A locket's lid turns on this part. It also acts as the spring of the catch: when the lid snaps open or shut, the hinge is pushed sideways and must give, then return.

- It passes through three barrels in line. The middle one, 3.4 mm long, has a 0.74 mm bore and turns on the pin. The outer two have 0.8 mm bores and start at 1.75 mm from the middle.
- The outer barrels end on faces tilted 35 degrees, crossing the axis at ±4.6 mm. Each has a 90 degree countersink, 1.2 mm wide, square to its face. The pin must be held there, turn with these barrels and end flush.
- Every metal surface carries 5 µm of silver.
- Snap load: about 10 N sideways, bending the pin by some 0.04 mm, at every opening.
- Worst load: 88 N across the middle barrel.
- It is fitted after all torch work. No nickel, no lead.
- Yearly need: 20,000.

This wants a metal that springs, yet can still be riveted. Hard-drawn phosphor bronze wire does both, and since the pin goes in after the torch work it keeps its temper. Annealed brass would take a set at the first snap.

The wire is 0.7 mm. In the 0.74 bore, four layers of silver on the diameter leave 0.02 mm of running play. In the 0.8 bores there remains 0.04 mm on each side, enough for the bend. The strain in that bend is estimated at 0.3 %, against about 0.5 % that the wire springs back from; samples must confirm it.

When the lid is forced back, two sections share the load: 88/(2 × 0.385) = 114 MPa in shear.

The pin is cut straight with stock for the heads, pushed through and riveted at both ends. The heads fill the 1.2 mm cones, which centres the pin and locks it endways, and they finish flush with the tilted faces.

CAD program (CadQuery, mm):

```python
"""Hinge pin."""

from math import cos, radians, sin
import cadquery as cq

HINGE_L = 9.2
MITRE = 35
PIN_D = 0.7
RIVET_D = 1.2  # the heads fill their countersinks, and centre the pin in the outer knuckles


def mitre_plane():
    return cq.Plane(
        origin=(HINGE_L / 2, 0, 0),
        normal=(cos(radians(MITRE)), -sin(radians(MITRE)), 0),
    )


def rivet_head():
    """The cone of the pin's spread end, square to the bevel."""
    plane = mitre_plane()
    apex = plane.toWorldCoords((0, 0, -RIVET_D / 2))
    return cq.Workplane(obj=cq.Solid.makeCone(0, RIVET_D / 2, RIVET_D / 2, apex, plane.zDir))


beyond_mitre = cq.Workplane(mitre_plane()).rect(HINGE_L, HINGE_L).extrude(HINGE_L)

result = (
    cq.Workplane("YZ")
    .circle(PIN_D / 2)
    .extrude(HINGE_L)
    .cut(beyond_mitre)
    .union(rivet_head())
    .mirror("YZ", union=True)
)
```
